Grease must not leak between a gear housing and its cover. Design the seal for that joint.

Datum: the input shaft's axis; the countershaft lies 65 mm above it. All outlines are two half circles about these axes, joined by straight lines.

- Housing opening: 58.6 mm radius at the seat.
- Recess that takes the cover: 71 mm radius. The cover itself: 70 mm.
- Eight M5 screws at 64 mm radius: 30°, 90° and 150° about the upper axis, 210°, 270° and 330° about the lower one, and one on each side halfway between.
- Two 5 mm dowels at 64 mm radius: 60° about the upper axis, 240° about the lower. They alone place the cover.
- The joint is 0.5 mm thick when closed; shaft end play depends on it.
- Lithium grease, little pressure, warm running. 600 a year.

Both faces are milled flat and the grease is hardly under pressure, so a flat sheet seal is enough. An O-ring would need a groove that winds past ten holes in a band 11 mm wide. I take oil-proof fibre sheet, a dense card, and laser-cut it, which needs no die at this volume.

The outside follows the cover at 70 mm radius and so clears the recess by 1 mm. The inside is 59 mm, slightly back from the opening, so no edge hangs into the gears.

All ten holes are 5.5 mm. Screws and dowels pass freely, and the sheet can't push the cover off its dowels.

Closed, it is 0.5 mm thick, and the model shows it so. The sheet to cut is 0.6 mm thick; the screws squeeze it by 0.1 mm. A soft, thick seal would settle further and change the shafts' end play.

The model, in OpenSCAD:

```openscad
// Gasket, as squeezed in the closed joint; it is cut from 0.6 mm sheet.

$fn = 360;

CLEAR_M5 = 5.5;

function polar(radius, angle, centre = [0, 0]) =
    centre + radius * [cos(angle), sin(angle)];

GEAR_ROOM_R = 58;
FIRST_MODULE = 1.25;
INPUT_TEETH = 18;
GEAR_TEETH = 86;
CENTRES = FIRST_MODULE * (INPUT_TEETH + GEAR_TEETH) / 2;
GASKET_T = 0.5;
COVER_R = 70;
COVER_SCREW_R = 64;
COVER_SCREWS = concat(
    [for (a = [30, 90, 150]) polar(COVER_SCREW_R, a, [0, CENTRES])],
    [[-COVER_SCREW_R, CENTRES / 2]],
    [for (a = [210, 270, 330]) polar(COVER_SCREW_R, a)],
    [[COVER_SCREW_R, CENTRES / 2]]
);  // M5
COVER_DOWELS = [polar(COVER_SCREW_R, 60, [0, CENTRES]), polar(COVER_SCREW_R, 240)];

// The outline round both shafts.
module stadium(radius) {
    hull()
        for (y = [0, CENTRES])
            translate([0, y])
                circle(r = radius);
}

module gasket() {
    linear_extrude(height = GASKET_T)
        difference() {
            stadium(COVER_R);
            stadium(GEAR_ROOM_R + 1);
            for (p = concat(COVER_SCREWS, COVER_DOWELS))
                translate(p)
                    circle(d = CLEAR_M5);
        }
}

gasket();
```
